The top of a dispenser's base is a shallow tray that catches dripped silicone. Each half needs its rear edge closed, level with the rim. That makes two pieces a machine, 600 a year.

The gap is 159 mm long, between the side's rim and the flank of the centre bed. The rim's top is 6 mm above the side's ledge, on which the outer end of your piece lies. The tray's sheet slides out to the rear, 2 mm below the ledge's top, and must do so with your piece in place.

A rear panel of 1.5 mm sheet stands against the back, and closes it down to 0.8 mm above the tray's sheet. Its two M3 screws are 110 mm apart, centred on the gap and 3 mm below the rim's top. They are all that holds your piece. Loads are a cloth and a hand.

Flat bar of 6 mm already has the right height, from the ledge to the rim, so the piece is sawn from 20 × 6 mm stock and tapped in a jig. Nothing is milled. Aluminium 6063 is anodised, and wet silicone can be wiped from it. Once set, it grips the anodising and has to be scraped off with a plastic blade.

The length is 158.6 mm. That leaves 0.2 mm at each end, so the bar drops in without fitting.

Two M3 threads enter the rear face at mid-thickness, 110 mm apart, with 8 mm of full thread. The 20 mm width leaves plenty of metal beyond them, and gives the bar a broad seat on the ledge at its outer end. The underside is plain, so the tray's sheet slides out 2 mm below the ledge's level without touching it. Silicone that runs as far as this gap isn't stopped: it passes under the bar, then out through the 0.8 mm that the rear panel leaves open above the sheet. Bar and panel alone therefore don't close the rear edge. A strip of tape from the bar's front face down to the sheet must do that, and is peeled off before the sheet slides out.

CAD program (CadQuery, mm):

```python
"""Rear rail. Closes the rim behind each half of the deck."""

import math
import cadquery as cq

PITCH = {3: 0.5, 4: 0.7, 5: 0.8, 6: 1.0}  # ISO 261 coarse
TAP_DRILL = {3: 2.5, 4: 3.3, 5: 4.2, 6: 5.0}
DRILL_ANGLE = 140
BASE_W = 452
BASE_TOP = 110
RIM_W = 11
LEDGE_TOP = 104
REAR_RAIL_W, REAR_RAIL_PITCH = 20, 110
BED_W = 112


def tapped(m, depth):
    """A blind tapped hole as a solid, from its mouth at the origin down along -y."""
    r, full = TAP_DRILL[m] / 2, m / 2
    deep = depth + 3 * PITCH[m]
    cone = math.tan(math.radians(90 - DRILL_ANGLE / 2))
    return (
        cq.Workplane("XY")
        .polyline([(0, 0), (full, 0), (full, -depth), (r, -depth), (r, -deep), (0, -deep - r * cone)])
        .close()
        .revolve(360, (0, 0, 0), (0, 1, 0))
    )


REAR_RAIL_L = (BASE_W - BED_W) / 2 - RIM_W - 0.4
REAR_RAIL_T = BASE_TOP - LEDGE_TOP

rail = cq.Workplane("XY").box(REAR_RAIL_L, REAR_RAIL_W, REAR_RAIL_T)

# rear panel
for x in (-REAR_RAIL_PITCH / 2, REAR_RAIL_PITCH / 2):
    rail = rail.cut(tapped(3, 8).translate((x, REAR_RAIL_W / 2, 0)))

result = rail
```
